Each end of a 20 t machinery skate is closed by a removable plate that holds the outer bearings of two rollers; 600 are made a year. From the centreline and the floor, the bearings sit at 80 mm each side and 65 up. They are 62 across and 22 wide, begin 2 mm inside the plane of the frame's corner posts, and each pushes up with 24.5 kN, or 44 in a turn on an uneven floor. Only the outer ring may be held endways, by this plate and by a 90 mm cap with three M4 screws on a 78 circle. Rubber seals run on the inner face, up to 84 mm across, round a 68 mm recess in the roller. The side plates are 384 apart. The posts, 179.5 from the centreline, take M10 bolts at 37, 80 and 123 up and 10 mm dowels at 58.5 and 101.5. The top, at 140, needs threads for a tow bar.

The weakest section is through a bearing seat, where 19 mm of plate remains below the bore and 44 above. At 18 mm thick it sees 24.5 kN x 99.5 mm / 29,800 mm3 = 82 MPa, and 147 with 44 kN on both seats. S355 is ample.

The bearing needs a stop on its inner side. I cut the blank by laser from 25 mm plate and mill it down, leaving a 66 mm boss, 3.5 high, round each seat. The seat is bored 20 deep from outside and ends at a 1.5 mm lip of 57 bore, which touches only the outer ring. The boss fits inside roller recess and seal, and the milled face gives the seal a clean track.

The dowels carry the load, 156 MPa in shear or 280 with 44 kN, so the countersunk bolts only clamp. The plate is 0.2 mm short at each side to slide in. Three M8 threads are in the top edge, and a 56 mm sight opening lies between the seats.

The part in FreeCAD (millimetres):

```python
"""End plate, drawn lying flat: x from the centreline, y up from the floor, z outward from the plane of the posts.

Constants named Y and Z are places along x and y here.
"""

import math
import FreeCAD as App
import Part
from FreeCAD import Vector

FRAME_W = 404
FRAME_TOP = 140
SIDE_T = 10
END_BOTTOM = 15
INSIDE_W = FRAME_W - 2 * SIDE_T
END_T, END_PLAY = 18, 0.2
POST_W = 25
BOLT_Y, BOLT_ZS = (INSIDE_W - POST_W) / 2, (37, 80, 123)
DOWEL_ZS = (58.5, 101.5)
DOWEL_D = 10
TOP_HOLE_YS, TOP_HOLE_DEEP = (-154, 0, 154), 14  # M8, for a tow bar or guard
SIGHT_D = 56  # opening on the axis of the pinion that drives both rollers, 77.7 up
EDGE_BREAK, PLATE_CORNER = 0.5, 1  # chamfer and corner radius of the plates, where a hand meets them
CAP_PCD = 78
CAP_SCREWS = 3
CAP_SCREW_DEEP = 11
ROLLER_D = 130
AXLE_Y, AXLE_Z = 80, ROLLER_D / 2
SLIP = 0.03
BEARING_OD, BEARING_W = 62, 22
BEARING_SEAT = BEARING_OD - 0.01  # K7
BEARING_PROUD = (BEARING_W - END_T) / 2
SEAT_BOSS = 66
LIP_BORE = 57
LIP_T = 1.5
SEAT_DEEP, SEAT_BOSS_H = END_T + BEARING_PROUD, BEARING_PROUD + LIP_T
MODULE = 3
GEAR_TEETH = 32
PINION_TEETH = 22
PINION_Z = AXLE_Z + math.sqrt((MODULE * (GEAR_TEETH + PINION_TEETH) / 2) ** 2 - AXLE_Y**2)
CHAMFER = 0.5  # lead-in of bores and shaft ends
THREADS = {3: (0.5, 2.5), 4: (0.7, 3.3), 5: (0.8, 4.2), 6: (1, 5), 8: (1.25, 6.8), 10: (1.5, 8.5), 12: (1.75, 10.2)}  # pitch, drill
DOWN = Vector(0, 0, -1)


def rod(d, z0, z1, x=0, y=0):
    """An upright cylinder."""
    return Part.makeCylinder(d / 2, z1 - z0, Vector(x, y, z0))


def block(x0, x1, y0, y1, z0, z1):
    """A box between two corners."""
    return Part.makeBox(x1 - x0, y1 - y0, z1 - z0, Vector(x0, y0, z0))


def countersink(d):
    """A 90 degree cone from z = 0 down to its tip."""
    return Part.makeCone(d / 2, 0, d / 2, Vector(0, 0, 0), DOWN)


def tapped_hole(d, deep):
    """A blind thread from z = 0 down, with its tap drill three pitches deeper."""
    pitch, drill = THREADS[d]
    floor = -deep - 3 * pitch
    thread = rod(d, -deep, 0)
    tap_drill = rod(drill, floor, -deep)
    tip = Part.makeCone(drill / 2, 0, 0.3 * drill, Vector(0, 0, floor), DOWN)
    return thread.fuse(tap_drill).fuse(tip)


def bore(d, long):
    """A bore from z = 0 down, with a lead-in at its mouth."""
    mouth = Part.makeCone(d / 2 + CHAMFER, d / 2, CHAMFER, Vector(0, 0, 0), DOWN)
    return mouth.fuse(rod(d, -long, -CHAMFER))


def circle_of(pcd, count, start=0):
    angles = [math.radians(start + 360 * k / count) for k in range(count)]
    return [(pcd / 2 * math.cos(a), pcd / 2 * math.sin(a)) for a in angles]


SEATS = [(-AXLE_Y, AXLE_Z), (AXLE_Y, AXLE_Z)]
END_BOLTS = [(y, z) for y in (-BOLT_Y, BOLT_Y) for z in BOLT_ZS]
END_DOWELS = [(y, z) for y in (-BOLT_Y, BOLT_Y) for z in DOWEL_ZS]
CAP_HOLES = circle_of(CAP_PCD, CAP_SCREWS, 90)
END_CAP_HOLES = [(y + u, z + v) for y, z in SEATS for u, v in CAP_HOLES]

plate = block(END_PLAY - INSIDE_W / 2, INSIDE_W / 2 - END_PLAY, END_BOTTOM, FRAME_TOP, 0, END_T)
uprights = [e for e in plate.Edges if abs(e.CenterOfMass.z - END_T / 2) < 0.01]
plate = plate.makeFillet(PLATE_CORNER, uprights)
plate = plate.cut(rod(SIGHT_D, -1, END_T + 1, 0, PINION_Z))
rims = [e for e in plate.Edges if abs(e.CenterOfMass.z - END_T / 2) > END_T / 2 - 0.01]
plate = plate.makeChamfer(EDGE_BREAK, rims)

for y, z in SEATS:
    plate = plate.fuse(rod(SEAT_BOSS, -SEAT_BOSS_H, 0, y, z))  # inside the V-rings
    plate = plate.cut(rod(LIP_BORE, -SEAT_BOSS_H - 1, END_T + 1, y, z))
    plate = plate.cut(bore(BEARING_SEAT, SEAT_DEEP).translated(Vector(y, z, END_T)))

for y, z in END_BOLTS:
    plate = plate.cut(rod(2 * 5.5, -1, END_T + 1, y, z))
    plate = plate.cut(countersink(2 * 11.2).translated(Vector(y, z, END_T)))

for y, z in END_DOWELS:
    plate = plate.cut(bore(DOWEL_D + SLIP, END_T).translated(Vector(y, z, END_T)))
    lead_in = countersink(DOWEL_D + SLIP + 2 * CHAMFER).rotated(Vector(0, 0, 0), Vector(1, 0, 0), 180)
    plate = plate.cut(lead_in.translated(Vector(y, z, 0)))

for y, z in END_CAP_HOLES:
    plate = plate.cut(tapped_hole(4, CAP_SCREW_DEEP).translated(Vector(y, z, END_T)))

for y in TOP_HOLE_YS:
    for tool in (tapped_hole(8, TOP_HOLE_DEEP), countersink(8 + 2 * CHAMFER)):
        tool = tool.rotated(Vector(0, 0, 0), Vector(1, 0, 0), -90)
        plate = plate.cut(tool.translated(Vector(y, FRAME_TOP, END_T / 2)))

result = plate.removeSplitter()
Part.show(result)
```
